Design the block that carries one side of a small robot's sprung wheel bogie. It hangs under a 2.66 mm steel plate; take the plate's underside as z = 0. Two M5 × 12 screws come down through 5.5 mm holes in the plate, 14 mm apart along the direction of travel.

The block holds two hardened 8 m6 × 20 pins that point sideways, midway between the screws: the bogie's pivot at z = −55, and a travel limit at z = −19. Each pin must stand out 7.3 mm on the wheel side and must not work loose.

The wheel pulls with up to 44 N along the travel, and a skid pushes sideways with up to 75 N, both at the pivot. The bumper's floor lies at z = −74. We build 1,000 robots a year with a block on each side, and one part should serve both.

The pins set the thickness: 20 mm less the 7.3 mm that stands out leaves 12.7 mm of grip. That is a stock size, so the block is sawn from 25.4 × 12.7 mm flat bar in 6061-T6 aluminium. Only the holes need machining, in one jig.

It is 65 mm long. That leaves 6 mm of metal below the pivot hole, and 9 mm to the bumper's floor. The pin holes are reamed to 7.975 mm, so the m6 pins are a press fit and need no other fixing.

The M5 threads are 14 mm deep. Their drills end on either side of the upper pin hole, with about 1.5 mm of metal between. The sideways skid is the harder load on the screws: 75 N × 55 mm over half the thickness, 6.35 mm, gives about 325 N in each, which is little for an M5.

All holes are symmetrical and the pins can go in from either face, so left and right are the same part.

CAD program (build123d, mm):

```python
"""Pivot block. It hangs from z = 0, and holds a pivot pin of the bogie and its limit pin."""

import math
from build123d import *

PITCH = {3: 0.5, 4: 0.7, 5: 0.8}
CHASSIS_Z = 95
BOGIE_Z = 40
BOGIE_PIN = (8, 20)
LIMIT_UP = 36
BAR, BAR_PITCH, BAR_TAP = (25.4, 12.7), 14, 14  # the flat bar's section; pitch and depth of the threads in the block's top end
BLOCK_L = CHASSIS_Z - BOGIE_Z + 10
DOWEL_PRESS = 0.025


def rod(radius, length, at, way, draft=0):
    """A round post or hole from a point along a direction; it widens by its draft."""
    plane = Plane(at, z_dir=way)
    if draft:
        return Solid.make_cone(radius, radius + length * math.tan(math.radians(draft)), length, plane)
    return Solid.make_cylinder(radius, length, plane)


def chamfered(profile):
    """A profile of (radius, z) corners; a third figure is the chamfer at that corner."""
    out = []
    for k, (r, z, *size) in enumerate(profile):
        for r1, z1, *_ in (profile[k - 1], profile[(k + 1) % len(profile)]) if size else ():
            share = size[0] / math.hypot(r1 - r, z1 - z)
            out.append((r + (r1 - r) * share, z + (z1 - z) * share))
        out += [] if size else [(r, z)]
    return out


def turned(profile, *rounds):
    """A profile revolved about z. Each of the rounds is one of its corners and a radius."""
    with BuildPart() as part:
        with BuildSketch(Plane.XZ) as outline:
            Polygon(*chamfered(profile), align=None)
            for corner, radius in rounds:
                fillet(outline.vertices().sort_by_distance(corner)[0], radius)
        revolve(axis=Axis.Z)
    return part.part


def holes(spots, diameter, plane=Plane.XY, reach=4):
    """Holes through a sheet that lies on or near a plane."""
    return [rod(diameter / 2, 2 * reach, plane.from_local_coords((x, y, -reach)), plane.z_dir) for x, y in spots]


BLOCK_PINS = (BOGIE_Z - CHASSIS_Z, BOGIE_Z + LIMIT_UP - CHASSIS_Z)
BLOCK_TAPS = [((side * BAR_PITCH / 2, 0, 0), (0, 0, -1)) for side in (-1, 1)]


def point_of(diameter):
    """The length of a twist drill's point."""
    return diameter / 2 / math.tan(math.radians(59))


def tapped(size, depth, at, way):
    """A blind thread; its core hole runs on three pitches and ends in the drill's point."""
    core, end = size - PITCH[size], depth + 3 * PITCH[size]
    return Plane(at, z_dir=way) * turned([(0, -1), (size / 2, -1), (size / 2, depth), (core / 2, depth), (core / 2, end), (0, end + point_of(core))])


with BuildPart() as block:
    Box(*BAR, BLOCK_L, align=(Align.CENTER, Align.CENTER, Align.MAX))
    add([tapped(5, BAR_TAP, at, way) for at, way in BLOCK_TAPS], mode=Mode.SUBTRACT)
    add(holes([(0, z) for z in BLOCK_PINS], BOGIE_PIN[0] - DOWEL_PRESS, Plane.XZ, BAR[1]), mode=Mode.SUBTRACT)

result = block.part
```
